We need an anchor for one end of the small extension spring that pulls a rover's tail straight.

Datum: the axis of an M3 thread in the tail plate, and the top of the thin strip that lies on the plate. The anchor stands on the strip, and its screw also clamps the strip.
- The spring is 5.5 mm in diameter, of 0.6 mm wire, and runs toward the hinge. Its hook must be held 5 mm from the thread's axis on that side, 4.2 mm above the strip, so that the coils do not rub.
- Pull: up to about 8 N, nearly parallel to the plate, when the tail is folded.
- The hook is put in by hand with pliers.

It lives outdoors in full sun, at up to 50 °C. Five a year.

I make it a round post with a nose on top. The post is 7 mm in diameter and 5 mm high, with a 3.4 mm hole right through, so the one screw clamps post and strip together.

The nose is 1.6 mm thick, and its middle lies at the 4.2 mm that the spring needs. It reaches out past the post, so there are 3.4 mm of free height under it for the hook. The hook's hole is 1.6 mm, which lets a 0.6 mm wire swing as the tail folds. In front of the hole, where the hook pulls, 1.4 mm of material remains: 8 N over two shear faces of 1.4 × 1.6 mm is under 2 MPa.

It is printed solid in PETG, which keeps most of its strength at 50 °C. Upside down on the bed, the nose comes first and needs no support, and the spring pulls along the layers, not across them.

The model, in CadQuery:

```python
"""Tip eye."""

import cadquery as cq

M3_CLEAR = 3.4
EYE_H, EYE_TAB, EYE_NOSE, EYE_HOLE, EYE_BODY, EYE_REACH = 5, 1.6, 3.6, 1.6, 7, 5       # spring anchors

tab = (
    cq.Workplane("XY", origin=(0, 0, EYE_H))
    .moveTo(0, EYE_REACH / 2)
    .slot2D(EYE_REACH + 0.8 + EYE_NOSE, EYE_NOSE, 90)
    .moveTo(0, EYE_REACH)
    .circle(EYE_HOLE / 2)
    .extrude(-EYE_TAB)
)

eye = (
    cq.Workplane("XY")
    .circle(EYE_BODY / 2)
    .extrude(EYE_H)
    .union(tab)
    .moveTo(0, 0)
    .circle(M3_CLEAR / 2)
    .cutThruAll()
)

result = eye
```
